- Lower end of a pipette: holds the disposable tip, and is also the air cylinder.
- Datum: piston axis, Z 0 at the handle's lower end.
- Tip seat: end at Z -87.7, 6.8 mm across, widening 0.07 mm per mm for 13 mm; 40 N along the axis.
- Handle: thread M17 x 1, Z 8 to 17. The user must be able to unscrew the part with a spanner.
- Ejector sleeve slides outside: bore 8 mm at Z -77.5, 9.2 mm at Z -18, 15 mm at Z -11.
- Piston: 9.24 mm across, its shoulder moves from Z 7 to -10; a 4.3 mm tail reaches 27 mm further.
- Return spring: 6 mm outside, stands on Z -40.
- O-ring 9 x 1.5 at Z 9.45, to be squeezed 10 to 20 %. A 13.2 mm bush presses on it from above.
- Sample vapour, ethanol, 121 °C steam.

Steam and a long thin shape call for a stiff, heat-proof plastic, so this is PPS with 40 % glass, from a hot mould. It is drawn along its axis, so no parting line crosses the tip seat or the seal.

The airway is 3.4 mm at its narrowest, Z -62, where two core pins meet. At Z -40 it steps out to 6.3 mm for the spring, which leaves a wall of about 1.1 mm under the sleeve. The rounded end face is the smallest section: 40 N / 16 mm² = 2.5 MPa.

The chamber is 9.9 mm at the top and narrows with draft to 9.5 mm, still clear of the piston. The O-ring sits in an 11.9 mm recess: (11.9 - 9.24) / 2 leaves 1.33 mm for a 1.5 mm cord, an 11 % squeeze. The recess is open upward, so it needs no undercut and the bush can follow the ring.

A 19.4 mm collar stops against the handle. Below it a 13 mm hexagon takes the spanner, with its lower end coned so that the sleeve rides over it.

The part in CadQuery (millimetres):

```python
"""Tip cone."""

from math import cos, radians, tan
import cadquery as cq

DRAFT = 0.6
LEAN = tan(radians(DRAFT))
PLAY = 0.2
MOUTH_H = 8
CONE_THREAD_D = 17
TIP_Z, TIP_D, TIP_TAPER, TIP_L, TIP_EDGE = -87.7, 6.8, 0.07, 13, 0.4
HEX_Z, HEX_AF, COLLAR_Z, COLLAR_D, CONE_TOP = -8, 13, 5, 19.4, 16  # the hexagon stands out of the handle for a spanner
CHAMBER_D, CHAMBER_BORE, CHAMBER_Z, THROAT_Z = 12.4, 9.9, -11, -17.5
SEAT_Z, SEAT_BORE, AIRWAY_D, WAIST_Z = -40, 6.3, 3.4, -62
GLAND_Z = 8.7
GLAND_D = 11.9
GLAND_TOP = 11.5
BUSH_D = 13.2


def turned(*points):
    """A closed outline of (radius, height) points, revolved about the part's axis."""
    return cq.Workplane("XZ").polyline(points).close().revolve(360, (0, 0), (0, 1))


taper_top, taper_r = TIP_Z + TIP_L, (TIP_D + TIP_TAPER * TIP_L) / 2
hex_h, bush_bore = COLLAR_Z - HEX_Z, BUSH_D / 2 + PLAY

# The hexagon's lower end is coned, so that the ejector sleeve rides over it
hexagon = (
    cq.Workplane("XY", origin=(0, 0, HEX_Z))
    .polygon(6, (HEX_AF - 2 * hex_h * LEAN) / cos(radians(30)))
    .workplane(offset=hex_h)
    .polygon(6, HEX_AF / cos(radians(30)))
    .loft(ruled=True)
    .intersect(turned((0, HEX_Z), (CHAMBER_D / 2, HEX_Z), (CHAMBER_D / 2 + hex_h / 2, COLLAR_Z), (0, COLLAR_Z)))
)
cone = hexagon.union(
    turned((0, TIP_Z), (TIP_D / 2, TIP_Z), (taper_r, taper_top), (taper_r + (THROAT_Z - taper_top) * LEAN, THROAT_Z),
           (CHAMBER_D / 2, CHAMBER_Z), (CHAMBER_D / 2 + (COLLAR_Z - CHAMBER_Z) * LEAN, COLLAR_Z),
           (COLLAR_D / 2, COLLAR_Z), (COLLAR_D / 2, MOUTH_H), (CONE_THREAD_D / 2, MOUTH_H),
           (CONE_THREAD_D / 2, CONE_TOP), (0, CONE_TOP))
)
cone = cone.faces("<Z").edges().fillet(TIP_EDGE)

# Airway, spring seat, piston chamber, O-ring gland and the bush's recess
result = cone.cut(
    turned((0, TIP_Z), (AIRWAY_D / 2 + (WAIST_Z - TIP_Z) * LEAN, TIP_Z), (AIRWAY_D / 2, WAIST_Z),
           (AIRWAY_D / 2 + (SEAT_Z - WAIST_Z) * LEAN, SEAT_Z), (SEAT_BORE / 2, SEAT_Z),
           (SEAT_BORE / 2 + (THROAT_Z - SEAT_Z) * LEAN, THROAT_Z + 1),
           (CHAMBER_BORE / 2 - (GLAND_Z - CHAMBER_Z) * LEAN, CHAMBER_Z), (CHAMBER_BORE / 2, GLAND_Z),
           (GLAND_D / 2, GLAND_Z), (GLAND_D / 2, GLAND_TOP), (bush_bore, GLAND_TOP),
           (bush_bore + (CONE_TOP - GLAND_TOP) * LEAN, CONE_TOP), (0, CONE_TOP))
)
```
